A mobile robot's cabinet has a frame under its deck, and this rail ties that frame together crosswise. It fits between two steel long rails, 30 mm high, whose facing sides are 340 mm apart, and its top lies flush with theirs, under a 10 mm aluminium deck. One design serves four places. In the busiest, measured from mid-span, an M8 bolt comes down through the deck at +100 mm and ends in a nut under a spacer sleeve, 15 mm in diameter and 30 mm long. At -150 mm an M5 x 8 screw enters the deck from below. The deck carries 300 N, and the robot arm above can pull up on the M8 bolt with 900 N. The rail works indoors. We need 600 a year.

The rail must weld to its neighbours and give two screws a firm seat without being crushed. I take 30 x 30 x 2 mm square tube in S235, sawn square to 340 mm and drilled, so nothing needs bending or machining to height.

Each screw clamps the upper wall alone, because tightening across both walls would squeeze the tube. At +100 mm the upper wall has a 9 mm hole and the lower wall a 16 mm one, which lets the 15 mm sleeve through to bear under the upper wall. At -150 mm the holes are 5.5 and 10 mm, so the M5 head passes inside and the short screw reaches the deck.

The worst section is at the M8 hole: 900 N x 70 x 270 / 340 gives 50 Nm. On what the two holes leave, that is about 47 MPa, against a yield of 235 MPa.

The part in CadQuery (millimetres):

```python
"""Cross rail."""

import cadquery as cq

CLEAR = {2.5: 2.9, 3: 3.4, 4: 4.5, 5: 5.5, 6: 6.6, 8: 9, 10: 11, 12: 13}  # ISO 273
POST_Y = 185
GRID = 100  # pitch of the deck's M8 threads; the M5 screw stands midway between two rows of them
BAR = 30
BAR_WALL = 2
FRAME_Y = POST_Y
SLEEVE_D = 15
RAIL_HOLE_Y = 100

FOR_SCREW, FOR_SLEEVE = (CLEAR[5], 10), (CLEAR[8], SLEEVE_D + 1)
length = 2 * FRAME_Y - BAR
holes = [(RAIL_HOLE_Y, *FOR_SLEEVE), (-RAIL_HOLE_Y - GRID / 2, *FOR_SCREW)]

bore = (
    cq.Workplane("XY")
    .box(length, BAR - 2 * BAR_WALL, BAR - 2 * BAR_WALL)
    .edges("|X")
    .fillet(BAR_WALL)
)
piece = cq.Workplane("XY").box(length, BAR, BAR).edges("|X").fillet(2 * BAR_WALL).cut(bore)

for x, upper, lower in holes:
    spot = cq.Workplane("XY", origin=(x, 0, 0))
    piece = piece.cut(spot.circle(upper / 2).extrude(BAR))
    piece = piece.cut(spot.circle(lower / 2).extrude(-BAR))

result = piece
```
